- Last pivot of a swinging arm: it carries a keyboard tray and turns on the link below.
- Datum: the pivot's axis, at the underside; z up.
- Below: a nylon friction washer, 24 across and 2 thick, on the link.
- Pivot: an M8 cap screw (head 13 × 8) from above, with a washer 16 × 1.6, in a plastic bush 10 across with a flange 15 × 1.
- A 4 mm pin stands up from the link, 15.5 mm from the axis, 3 mm above the underside. It must end the swing at 90° to either side.
- Above: a flat steel tray, held by three M4 screws on a 44 circle; nothing may stand proud under it.
- Load: 15 N·m of tilting when a hand leans on the tray.
- Room: 80 across, 25 high. Seen by the operator. 60 a year.

The screw stack sets the height. The bush's seat is 9 mm up; flange, washer and head add 1 + 1.6 + 8 mm, which makes 19.6. A 20 mm thick head hides it all, and the tray lies flat.

It is turned from 6061 bar, 64 mm across. The lower edge tapers from 64 to 52 mm, so it looks lighter above the link. The bore is 10 mm for the bush, then 18 mm for washer and head.

On the underside an arc groove, 4.5 mm wide and 4 mm deep, runs half way round at 15.5 mm radius. The pin has 0.25 mm of play to each side and 1 mm above it, and meets the groove's ends just past 90° either way. The groove starts outside the friction washer, which keeps its full face.

With the screw set to 2 kN, the washer's rim resists 2,000 × 0.012 = 24 N·m, against 15. Three M4 threads, 9 mm deep, take the tray.

The part in OpenSCAD (millimetres):

```openscad
// Tray head.

$fn = 180;
eps = 0.01;

PITCH = 0.7; // M4
LINK_THICK = 20;
TRAY_HEAD_D = 64;
TRAY_SCREWS = 44;
BUSH_D = 10;
PIVOT_SEAT = 9;
PIVOT_SUNK_D = 18;
SWING = 90;
SWING_PIN_R = 15.5;
SWING_GROOVE = [4.5, 4];

function polar(r, degrees) = r * [cos(degrees), sin(degrees)];

// Points along an arc, without its last one, so that arcs can be chained.
function arc(r, from, to, centre = [0, 0]) =
    let (n = ceil(abs(to - from) * $fn / 360))
    [for (k = [0 : n - 1]) centre + polar(r, from + (to - from) * k / n)];

module around(circle, count, start) {
    for (k = [0 : count - 1])
        translate(polar(circle / 2, start + 360 * k / count))
            children();
}

// A blind thread; the tap drill runs on for so many pitches.
module tapped(m, depth, run_on = 2) {
    core = (m - PITCH) / 2;
    end = depth + run_on * PITCH;
    rotate_extrude()
        polygon([
            [0, eps], [m / 2, eps], [m / 2, -depth], [core, -depth],
            [core, -end], [0, -end - core * tan(20)]
        ]);
}

module arc_slot(r, from, to, wide) {
    polygon(concat(
        arc(r + wide / 2, from, to),
        arc(wide / 2, to, to + 180, polar(r, to)),
        arc(r - wide / 2, to, from),
        arc(wide / 2, from + 180, from + 360, polar(r, from))
    ));
}

// For the bush, the screw's head, and the stop pin of the piece below.
module pivot_seat(high) {
    translate([0, 0, -eps])
        cylinder(d = BUSH_D, h = high + 2 * eps);
    translate([0, 0, PIVOT_SEAT])
        cylinder(d = PIVOT_SUNK_D, h = high - PIVOT_SEAT + eps);
    translate([0, 0, -eps])
        linear_extrude(SWING_GROOVE[1] + eps)
            arc_slot(SWING_PIN_R, 180 - SWING, 180 + SWING, SWING_GROOVE[0]);
}

module head() {
    difference() {
        rotate_extrude()
            polygon([
                [0, 0],
                [TRAY_HEAD_D / 2 - 6, 0],
                [TRAY_HEAD_D / 2, 10],
                [TRAY_HEAD_D / 2, LINK_THICK - 0.5],
                [TRAY_HEAD_D / 2 - 0.5, LINK_THICK],
                [0, LINK_THICK]
            ]);
        pivot_seat(LINK_THICK);
        translate([0, 0, LINK_THICK])
            around(TRAY_SCREWS, 3, 90)
                tapped(4, 9);
    }
}

head();
```
